Where a side member butts against the side of a longer beam in a robot's gripper frame, flat pieces above and below must tie the two together, 4,000 a year in all. Both profiles are 25 mm wide with a 6 mm slot along the centre, 8 mm deep, and the side member starts 12.5 mm from the beam's centreline; each slot nut is 30 mm long with two M5 threads 20 mm apart, and the screws are M5 x 10. Each piece carries up to 100 N along the side member, must keep the corner square, and may reach 54 mm along the beam to one side before the beam ends.

The joint needs two nuts in the beam, one on each side of the crossing, and one in the side member. That makes a T with six 5.5 mm holes: at 14 and 34 mm each way along the beam, and at 28 and 48 mm along the stem. The stem's nut then lies from 23 to 53 mm, wholly inside the side member.

Arms and stem are 24 mm wide, half a millimetre inside the profile's edges, so nothing projects. The bar of the T is 92 mm long, and the stem ends 58 mm from the beam's centreline. The inner corners have a 4 mm radius.

I cut it by laser from 3.04 mm 5052-H32. At a hole 18.5 x 3.04 mm remains, and 100 N gives under 2 MPa; the thickness suits the screws instead. They reach 7 mm into a slot 8 mm deep, so they clamp before they bottom. Tumbling takes off the burrs.

The part in build123d (millimetres):

```python
"""Tee plate."""

import math
from typing import NamedTuple
from build123d import *

PITCH = {3: 0.5, 4: 0.7, 5: 0.8, 6: 1, 8: 1.25, 10: 1.5, 12: 1.75, 16: 2, 20: 2.5}  # ISO 261
TAP_DRILL = {3: 2.5, 4: 3.3, 5: 4.2, 6: 5, 8: 6.8, 10: 8.5, 12: 10.2, 16: 14, 20: 17.5}
CLEARANCE = {3: 3.4, 4: 4.5, 5: 5.5, 6: 6.6, 8: 9, 10: 11, 12: 13.5, 16: 17.5, 20: 22}  # ISO 273, medium
COUNTERBORE = {3: 6.5, 4: 8, 5: 10, 6: 11, 8: 14.5, 10: 17.5, 12: 20, 16: 26}
WASHER = {6: (6.4, 11), 8: (8.4, 15)}


def facing(way, at=0):
    """The work plane that looks along an axis, at that coordinate. Its own axes: +X (y, z), -X (-y, z), +Y (z, x), -Y (x, z), +Z (x, y), -Z (x, -y)."""
    first, normal = {"+X": ((0, 1, 0), (1, 0, 0)), "-X": ((0, -1, 0), (-1, 0, 0)), "+Y": ((0, 0, 1), (0, 1, 0)),
                     "-Y": ((1, 0, 0), (0, -1, 0)), "+Z": ((1, 0, 0), (0, 0, 1)), "-Z": ((1, 0, 0), (0, 0, -1))}[way]
    return Plane(tuple(abs(n) * at for n in normal), first, normal)


def oblong(u0, u1, v0, v1, r=0):
    return [(u0, v0, r), (u1, v0, r), (u1, v1, r), (u0, v1, r)]


def mirrored(half):
    """A whole outline from its half at u > 0."""
    return [*half, *((-p[0], *p[1:]) for p in reversed(half))]


class Holes(NamedTuple):
    """Like holes that enter at a work plane and run against its normal."""
    plane: Plane
    at: list
    d: float
    depth: float  # of the full diameter
    through: bool = False
    thread: float = 0  # major diameter
    thread_depth: float = 0
    pitch: float = 0
    sink_d: float = 0  # counterbore
    sink: float = 0
    reamed: bool = False

    def moved(self, place):
        return self._replace(plane=Plane(place * self.plane.location))

    @property
    def from_behind(self):
        """Through holes, as drilled from their far end."""
        plane = self.plane.offset(-self.depth)
        return self._replace(plane=Plane(plane.origin, plane.x_dir, -plane.z_dir), at=[(u, -v) for u, v in self.at], sink=0)

    @property
    def drill(self):
        return round(self.d - self.reamed * (0.2 if self.d <= 13 else 0.5), 1)

    def places(self, z=0):
        return [self.plane.location * Pos(u, v, z) for u, v in self.at]


class Bolts(NamedTuple):
    """A screwed joint. The plane is the joint's face, and looks toward the heads."""
    plane: Plane
    at: list
    size: int
    length: int
    grip: float  # from the face to the heads
    sink: float = 0  # depth of the counterbores
    nut: float = 0  # thickness of the second piece, if the hole goes through it
    washer: float = 0  # thickness of the washers, which is part of the grip

    def moved(self, place):
        return self._replace(plane=Plane(place * self.plane.location))

    def places(self, frame=Location()):
        return [frame * self.plane.location * Pos(u, v, self.grip) for u, v in self.at]

    @property
    def clear(self):
        top = self.grip + (self.sink or -self.washer)
        holes = Holes(self.plane.offset(top), self.at, CLEARANCE[self.size], top, True)
        return holes._replace(sink_d=WASHER[self.size][1] + 1 if self.washer else COUNTERBORE[self.size], sink=self.sink + self.washer) if self.sink else holes

    @property
    def for_nuts(self):
        """Plain holes in the second piece, which has nuts behind it."""
        return Holes(self.plane, self.at, CLEARANCE[self.size], self.nut, True)

    def nut_places(self, frame):
        return [frame * place for place in self.for_nuts.from_behind.places()]

    @property
    def tapped(self):
        pitch = PITCH[self.size]
        thread = math.ceil(self.length - self.grip + 1.6 * pitch)
        return Holes(self.plane, self.at, TAP_DRILL[self.size], self.nut or thread + 1.6 * pitch, bool(self.nut), self.size, self.nut or thread, pitch)


class Sheet(NamedTuple):
    """A sheet-metal piece: its flat outline on a plane, and bends (u, angle) across it."""
    t: float
    outline: list
    plane: Plane = Plane.XY
    bends: tuple = ()
    holes: tuple = ()  # Holes, where they lie after bending
    windows: tuple = ()  # outlines in the flat

    @property
    def radius(self):
        return math.ceil(1.25 * self.t)

    def allowance(self, angle):
        return math.radians(abs(angle)) * (self.radius + 0.43 * self.t)

    def hinge(self, k):
        u, angle = self.bends[k]
        return Vector(u - self.allowance(angle) / 2, 0, self.t + self.radius if angle > 0 else -self.radius)

    def panel(self, k):
        """Where the flat lies after k bends."""
        place = self.plane.location
        for i, (_, angle) in enumerate(self.bends[:k]):
            place = place * Pos(self.hinge(i)) * Rot(0, -angle, 0) * Pos(-self.hinge(i)) * Pos(-self.allowance(angle), 0, 0)
        return place


NUT_PITCH = 20
PAIR_BOLTS = Bolts(Plane.XY, [(-NUT_PITCH / 2, 0), (NUT_PITCH / 2, 0)], 5, 10, 3.04)  # into one slot nut
CORNER_PAIRS = (Pos(38, 0), Pos(0, 38) * Rot(0, 0, 90))
TEE_PAIRS = (Pos(-24, 0), Pos(24, 0), CORNER_PAIRS[1])
TEE_PLATE = Sheet(PAIR_BOLTS.grip, mirrored([(46, -12, 2), (46, 12, 2), (12, 12, 4), (12, 58, 2)]), holes=tuple(PAIR_BOLTS.moved(p).clear for p in TEE_PAIRS))


def corners(points):
    """For each corner (u, v, radius): where its rounding starts, its middle and its end, and the radius, positive for a left turn."""
    found = []
    for k, point in enumerate(points):
        here, before, after = (Vector(*p[:2]) for p in (point, points[k - 1], points[(k + 1) % len(points)]))
        r = point[2] if len(point) > 2 else 0
        a, b = (before - here).normalized(), (after - here).normalized()
        if not r:
            found.append((here, here, here, 0))
            continue
        half = math.acos(a.dot(b)) / 2
        found.append((here + a * (r / math.tan(half)), here + (a + b).normalized() * (r / math.sin(half) - r), here + b * (r / math.tan(half)), math.copysign(r, b.cross(a).Z)))
    return found


def outline(points):
    """The face inside a polygon with rounded corners."""
    edges, rounds = [], corners(points)
    for (start, middle, end, r), following in zip(rounds, rounds[1:] + rounds[:1]):
        if r:
            edges.append(Edge.make_three_point_arc(start, middle, end))
        if (following[0] - end).length > 1e-6:
            edges.append(Edge.make_line(end, following[0]))
    face = Face(Wire(edges))
    return face if face.normal_at().Z > 0 else outline(points[::-1])


def turned(profile, plane=Plane.XY, at=(0, 0)):
    """A closed profile of (diameter, z, corner radius) revolved about the plane's normal."""
    with BuildPart() as part:
        revolve(Plane.XZ * outline([(p[0] / 2, *p[1:]) for p in profile]), Axis.Z)
    return plane.location * Pos(*at) * part.solid()


def drum(profile, plane=Plane.XY, at=(0, 0)):
    """A solid of revolution from its outside alone."""
    return turned([*([(0, profile[0][1])] if profile[0][0] else []), *profile, *([(0, profile[-1][1])] if profile[-1][0] else [])], plane, at)


def drilled(*patterns):
    """What drill, tap, reamer and counterbore take out."""
    tools = []
    for h in patterns:
        profile = [(h.sink_d, 0), (h.sink_d, -h.sink)] if h.sink else []
        if h.thread:
            profile += [(h.thread, -h.sink), (h.thread, -h.thread_depth)]
        if h.depth > h.thread_depth:
            profile += [(h.d, -max(h.sink, h.thread_depth)), (h.d, -h.depth)]
        if not h.through:
            profile += [(h.drill, -h.depth), (h.drill, -h.depth - 1), (0, -h.depth - 1 - 0.3 * h.drill)] if h.reamed else [(0, -h.depth - 0.3 * h.d)]
        tool = drum(profile)
        tools += [place * tool for place in h.places()]
    return tools


sheet = TEE_PLATE

flat = outline(sheet.outline)
for window in sheet.windows:
    flat = flat - outline(window)
strip = lambda u0, u1: (flat & outline(oblong(u0, u1, -2000, 2000))).faces()
with BuildPart() as part:
    start = -2000
    for k, (u, angle) in enumerate(sheet.bends):
        hinge = sheet.hinge(k)
        add([sheet.panel(k) * Solid.extrude(face, (0, 0, sheet.t)) for face in strip(start, hinge.X)])
        start = hinge.X + sheet.allowance(angle)
        for zone in strip(hinge.X, start):
            span = zone.bounding_box()
            edge = facing("+X", hinge.X) * outline(oblong(span.min.Y, span.max.Y, 0, sheet.t))
            add(sheet.panel(k) * Solid.revolve(edge, abs(angle), Axis(hinge, (0, -angle, 0))))
    add([sheet.panel(len(sheet.bends)) * Solid.extrude(face, (0, 0, sheet.t)) for face in strip(start, 2000)])
    if sheet.holes:
        add(drilled(*sheet.holes), mode=Mode.SUBTRACT)

result = part.part
```
